- Intermediate shaft of a cable stripper. Belts drive one end, and a chain pinion takes the power off the other.
- Datum: midway between its two bearings; the belt end is negative.
- Bearings: UCP205 pillow blocks at ±230, bore 25, held by grub screws.
- Belt pulley: bore 25 H7, hub from -260 to -310, 8 mm key 40 long.
- Chain pinion: bore 25, from 257 to 287, 8 mm key 32 long, chain centred at 276.
- Guards leave room from -345 to 328.
- 382 rpm, 49 N m, chain pull 1.6 kN. A stalled motor gives 2.2 times as much.
- 500 a year.

Every bore on this shaft is 25 mm, and the bearings are held by their own grub screws. No shoulders are needed. I use one diameter, 24.98, from end to end, so bright C45 bar can be faced, chamfered and ground centreless.

The chain decides the strength. It pulls 46 mm outside its bearing: 1.6 kN x 46 = 74 N m, or 48 N/mm² in a 25 mm shaft. A stall raises that to about 105 N/mm², which C45 bears easily.

The keyways are 8 wide and 4 deep. One is 40 long for the pulley, the other 32 for the pinion, and both lie outside the bearings, where the bending is lower. The shaft runs from -311 to 293. It just passes the pulley's hub and ends 6 mm beyond the pinion, well inside the guards.

The part in CadQuery (millimetres):

```python
"""Countershaft."""

import cadquery as cq

CHAMFER = 1
BEARING_BORE = 25
STUB_D = 24.98
KEY_W = 8
KEY_H = 7
KEY_DEPTH = 4
KEYWAY_R = 0.5
SHORT_KEY = 32
KEY_L = 40
GEAR_END = 293
PULLEY_END = 311
GEAR_KEY_Y = 274
PULLEY_KEY_Y = 287


def keyway(y, length, d=BEARING_BORE):
    return (
        cq.Workplane("YZ", origin=(d / 2 - KEY_DEPTH, 0, y))
        .slot2D(length, KEY_W, 90)
        .extrude(KEY_H)
        .faces("<X")
        .edges()
        .fillet(KEYWAY_R)
    )


bar = (
    cq.Workplane("XY", origin=(0, 0, -PULLEY_END))
    .circle(STUB_D / 2)
    .extrude(PULLEY_END + GEAR_END)
    .edges("%CIRCLE")
    .chamfer(CHAMFER)
    .cut(keyway(-PULLEY_KEY_Y, KEY_L))
    .cut(keyway(GEAR_KEY_Y, SHORT_KEY))
)

result = bar
```
